The hips and waist of a small walking robot meet in this part, of which 300 are needed a year. Taking the middle of the hip axis as datum, x sideways and z up, the two hip yokes bear on it at x = ±12 mm, each with four 2 mm pins at y, z = ±4 and a 2.2 mm pivot pin on the axis whose 5.6 mm head sits on the inside, and the waist servo's cradle stands on it at z = 13.5 with four pins at x, y = ±4. In the worst case one leg, at x = 27, pushes up with the robot's whole weight of 4.4 N and brings 0.177 N m about the fore-aft axis.

Three flat faces, two upright and one on top, make a channel open below, so hands can reach the pins inside. It is a 15 mm strip of 1 mm aluminium 5052-H32, 24 mm wide and 21 mm high, cut by laser with two bends. At 300 a year it gets no tool of its own.

Each face has four 2.2 mm holes on an 8 mm square. The side faces add a 2.4 mm hole on the axis, which lets the pivot pin turn.

The weakest section is the row of holes at x = 4 in the top. There the moment is 177 + 4.4 × 23 = 278 N mm, and 10.6 mm of sheet gives 1.77 mm³, so 157 MPa if this part carries it alone. That is just below the yield of about 160 MPa. I accept it, because the load needs a stalled ankle under full weight.

The model, in build123d:

```python
"""Pelvis. Its origin lies on the hips' axis."""

import math
from build123d import *

SHEET, BEND_R = 1, 1
WIDTH, END_R = 15, 3  # every strip, and its corners
GRID, HOLE, PIVOT_HOLE, MARK_HOLE = 8, 2.2, 2.4, 1.5
HALF = GRID / 2
SQUARE = [(u, v) for u in (-HALF, HALF) for v in (-HALF, HALF)]
YOKE_IDLER = 15
LEG_X = 27
PELVIS_W, PELVIS_TOP = 2 * (LEG_X - YOKE_IDLER), 13.5


def strip(plane, *corners):
    """The section of a bent strip. The corners run along its outside, with the metal on their left."""
    start, *rest = [Vector(corner) for corner in corners]
    with BuildSketch(plane) as section:
        with BuildLine():
            for corner, after in zip(rest, rest[1:]):
                into, out = (corner - start).normalized(), (after - corner).normalized()
                setback = (BEND_R + SHEET) * math.tan(math.radians(into.get_angle(out)) / 2)
                leg = Line(start, corner - into * setback)
                start = TangentArc(leg @ 1, corner + out * setback, tangent=into) @ 1
            Line(start, rest[-1])
            offset(amount=SHEET, side=Side.LEFT)
        make_face()
    return section.sketch


def pierce(plane, spots, d=HOLE):
    """Holes through the sheet that has one face on the plane."""
    with Locations(*[plane * Pos(u, v) for u, v in spots]):
        Cylinder(d / 2, 2 * SHEET + 0.2, mode=Mode.SUBTRACT)


def kit_face(plane, middle=MARK_HOLE):
    """The kit's standard face: four rivet holes on the grid, and one in the middle."""
    pierce(plane, SQUARE)
    pierce(plane, [(0, 0)], middle)


def corners_at(part, axis, value):
    """The edges through the sheet that lie at this value along the axis."""
    through = [e for e in part.edges().filter_by(GeomType.LINE) if abs(e.length - SHEET) < 1e-4]
    return ShapeList(through).filter_by_position(axis, value - 0.01, value + 0.01)


side = PELVIS_W / 2
with BuildPart() as pelvis:
    extrude(strip(Plane.XZ, (side, -WIDTH / 2), (side, PELVIS_TOP), (-side, PELVIS_TOP), (-side, -WIDTH / 2)), amount=WIDTH / 2, both=True)
    fillet(corners_at(pelvis, Axis.Z, -WIDTH / 2), END_R)
    kit_face(Plane.XY.offset(PELVIS_TOP))
    for s in (-1, 1):
        kit_face(Plane.YZ.offset(s * side), PIVOT_HOLE)

result = pelvis.part
```
